The shaft of an outdoor disconnector, 28 mm across, turns 70° between closed and open. One plate on it has to end that travel both ways, and let a padlock hold the open position.

Look along the shaft from the right end; angles run anticlockwise from the horizontal that points to the rear. Opening turns the shaft clockwise. The frame beside the plate offers:

- a fixed pin, 15.9 mm across, 50 mm from the shaft's axis at -100°
- a padlock hole, 18 mm across, 50 mm out at -48°
- a horizontal flange 26 mm above the axis, which nothing may touch

A padlock must go in with the shaft fully open, and then stop it within a few degrees. A man hanging on the lever puts 184 N m on the shaft. Rain and salt air; 1,500 a year.

One flat plate can do both jobs, so I cut it by laser from 6 mm S235, weld it to the shaft and galvanise it.

A curved slot, 17 mm wide at a radius of 50 mm, runs over the pin for 70°; its ends are the stops. The pin takes 184 / 0.05 = 3.7 kN, which is 39 MPa on the 6 mm edge. At least 7.5 mm of steel surrounds the slot, also at its ends.

A slot cut close to the pin would jam on it: at 16.1 mm, hot zinc of 0.07 mm a face leaves 16.1 - 0.14 - 15.9 = 0.06 mm of play, less than cutting and welding stray. At 17 mm the play is 0.96 mm. The pin then runs 0.48 mm past the centre of each end, which is 0.55° at 50 mm. So the end centres stand 69° apart, half a degree in at each end, and the travel is 69 + 2 x 0.55 = 70.1°.

For the padlock the plate has a lobe of 72 mm radius, from 40° to 120° round from the slot's closed end. It is drawn for a hole 66 mm out at -46°, 12 mm across, and I ask the frame's designer to move the padlock hole there. With the shaft open, the lobe's far edge stands at -50°, 4° past that hole's centre. That leaves 6 + 66 x sin 4° = 10.6 mm of the hole for a shackle. When the shaft starts to close, the lobe runs against it: an 8 mm shackle stops it after 2.6 mm, or 2.3°.

With the shaft closed, the same edge stands at +20°. Its corner is then 72 x sin 20° = 24.6 mm above the axis, below the flange at 26.

The hole can't stay 50 mm out, because the closed shaft brings the slot over it there, 52° along. A padlock goes in there too, and an 8 mm shackle then stops the opening shaft at about 28°, with the blades part open and seemingly locked off. The pin needs the slot in that place, so the plate alone can't cure this, and it mustn't go on a frame with the old hole. At 66 mm out, the lobe covers the hole until the shaft is all but open: an 8 mm shackle goes in only from about 68°.

The part in build123d (millimetres):

```python
"""Stop quadrant. Its slot ends the shaft's travel both ways. With the blades open, its lobe has just cleared a padlock's room in the frame's hole.

Origin on the shaft's axis; x runs through the slot's closed end, which stands at -100° with the shaft closed.
"""

from itertools import pairwise
from math import acos, atan2, cos, degrees, dist, radians, sin
from build123d import *

def polar(r, angle, centre=(0, 0)):
    return (centre[0] + r * cos(radians(angle)), centre[1] + r * sin(radians(angle)))


def heading(a, b):
    return degrees(atan2(b[1] - a[1], b[0] - a[0]))


MAIN_SHAFT_D = 28
OPENING = 70
CRANK_T = 6
STOP_R = 50
STOP_D = 16
SLOT_W, SLOT_INSET = 17, 0.5  # wide enough for zinc and welding; its end centres stand in by the angle that the play gives back
PADLOCK_LOBE = (72, 40, 120)  # radius, angles of its edges; it covers the frame's hole until the shaft is all but open
CUT = Mode.SUBTRACT


def circles(d, *centres, mode=Mode.ADD):
    with Locations(*centres):
        Circle(d / 2, mode=mode)


def holes(d, *centres):
    circles(d, *centres, mode=CUT)


def web(*bosses):
    """A lever's outline: round bosses (u, v, r), each joined to the next by tangents."""
    for a, b in pairwise(bosses):
        way, flare = heading(a, b), degrees(acos((a[2] - b[2]) / dist(a[:2], b[:2])))
        with BuildSketch(mode=Mode.PRIVATE) as span:
            with BuildLine():
                heel = ThreePointArc(*[polar(a[2], way + turn, a) for turn in (flare, 180, -flare)])
                toe = ThreePointArc(*[polar(b[2], way + turn, b) for turn in (-flare, 0, flare)])
                Line(heel @ 1, toe @ 0)
                Line(toe @ 1, heel @ 0)
            make_face()
        add(span.sketch)


reach, start, edge = PADLOCK_LOBE
with BuildPart() as part:
    with BuildSketch() as sketch:
        Polygon((0, 0), polar(2 * reach, start), polar(2 * reach, edge), align=None)
        Circle(reach, mode=Mode.INTERSECT)
        fillet(sketch.vertices().sort_by_distance((0, 0, 0))[1:], 2)
        for turn in (0, OPENING):
            web((0, 0, 23), (*polar(STOP_R, turn), STOP_D))
        with BuildLine(mode=Mode.PRIVATE):
            track = CenterArc((0, 0), STOP_R, 0, OPENING)
        SlotArc(track, 2 * STOP_D)
        Polygon((0, 0), polar(STOP_R, 0), polar(STOP_R, OPENING), align=None)
        with BuildLine(mode=Mode.PRIVATE):
            slot = CenterArc((0, 0), STOP_R, SLOT_INSET, OPENING - 2 * SLOT_INSET)
        SlotArc(slot, SLOT_W, mode=CUT)
        holes(MAIN_SHAFT_D + 0.2, (0, 0))
    extrude(amount=CRANK_T)

result = part.part
```
